Wanted: an insulating cap between a contact spring and the copper pole that compresses it, at a few volts and up to 125 °C.

Zero is the wafer surface under the contact. The pole has a round pocket of 7 mm with its roof at 9.1 mm once closed; the pocket's mouth is then at 1.1 mm, level with a washer that must not be touched. Inside the cap go a ceramic plunger, 4.8 mm across with its top at 6.1 mm, and a spring standing on it at 5.7 mm. The spring is 3.4 mm outside and 2.7 mm inside, 4.6 mm long when free and 2.6 mm when closed, with 3.1 N. It needs centring at the top.

A wire in a 1.4 mm sleeve leaves sideways at 4.9 mm; the sleeve begins 2.5 mm from the axis. The cap is put on before the pole comes down and moves 2 mm with it. Volume is 20,000 a year.

The cap carries a steady 3.1 N at up to 125 °C, which glass-filled PPS stands without softening. At this volume it is injection moulded, mouth down.

It is 6.8 mm across at the mouth and 7.6 mm high, so it reaches from the pocket's roof to 0.4 mm above the washer. The bore is about 5 mm, with 0.6° of draft inside and out, and the walls are 0.8 to 0.9 mm. The roof is 0.8 mm thick, which leaves the spring its 2.6 mm.

A notch 2.1 mm wide and 4.6 mm high, open at the mouth, straddles the sleeve. Before closing, the mouth is at 3.5 mm and the sleeve's underside at 4.2 mm, so the sleeve is in the notch over the whole stroke.

A 2.5 mm pip inside centres the spring. Above it a dimple 0.5 mm deep sinks the moulding gate's stub, so the cap sits flat on the pocket's roof. Pip and dimple together keep the thickness even.

The part in FreeCAD (millimetres):

```python
"""Gate cup. It caps plunger and spring; its notch straddles the wire over the whole stroke of the spring.
Zero is the cup's mouth, 1.5 mm above the wafer surface once closed. Names ending in _Z count from the device's underside, 8.3 mm below that surface."""

import FreeCAD as App
import Part
from FreeCAD import Vector
from math import radians, tan

EDGE = 0.3
ANODE_H = 6
BACKING_T = 1.8
WAFER_T = 0.5
WINDOW_D = 5
WAFER_Z = ANODE_H + BACKING_T
SILVER_Z = WAFER_Z + WAFER_T
POCKET_D, ROOF_Z, LEAD_IN = 7, 17.4, 0.5
PLAY = 0.2  # on the diameter, of the cup in its pocket
HEAD_H = 0.4
PLUNGER_H = 5.9
NEST_H = 0.2
SPRING_SEAT_H = 0.4
SPRING_FITTED = 2.6
CUP_D, CUP_H, DRAFT, NOTCH_W, NOTCH_H, NOTCH_DRAFT = POCKET_D - PLAY, 7.6, 0.6, 2.1, 4.6, 3
DIMPLE_D, DIMPLE_H, PIP_D = 2, 0.5, 2.5  # the dimple sinks the moulding gate, and the pip under it centres the spring
PLUNGER_Z = SILVER_Z + HEAD_H - NEST_H
SPRING_Z = PLUNGER_Z + PLUNGER_H - SPRING_SEAT_H
CUP_Z = ROOF_Z - CUP_H
CUP_DEPTH = SPRING_Z + SPRING_FITTED - CUP_Z


def cup_notch():
    bottom = NOTCH_W / 2
    top = bottom - NOTCH_H * tan(radians(NOTCH_DRAFT))
    profile = Part.makePolygon([
        Vector(0, -bottom, 0),
        Vector(0, bottom, 0),
        Vector(0, top, NOTCH_H),
        Vector(0, -top, NOTCH_H),
        Vector(0, -bottom, 0),
    ])
    return Part.Face(profile).extrude(Vector(-CUP_D, 0, 0))


lean = tan(radians(DRAFT))
cup = Part.makeCone(CUP_D / 2, CUP_D / 2 - lean * CUP_H, CUP_H)
top_edge = max(cup.Edges, key=lambda e: e.CenterOfMass.z)
cup = cup.makeChamfer(LEAD_IN, [top_edge])
bore = Part.makeCone(WINDOW_D / 2 + lean * CUP_DEPTH / 2, WINDOW_D / 2 - lean * CUP_DEPTH / 2, CUP_DEPTH)
cup = cup.cut(bore).cut(cup_notch())
pip = Part.makeCone(PIP_D / 2 - EDGE, PIP_D / 2, DIMPLE_H, Vector(0, 0, CUP_DEPTH - DIMPLE_H))
cup = cup.fuse(pip).removeSplitter()
dimple = Part.makeCone(DIMPLE_D / 2 - DIMPLE_H, DIMPLE_D / 2, DIMPLE_H, Vector(0, 0, CUP_H - DIMPLE_H))

result = cup.cut(dimple)
Part.show(result)
```
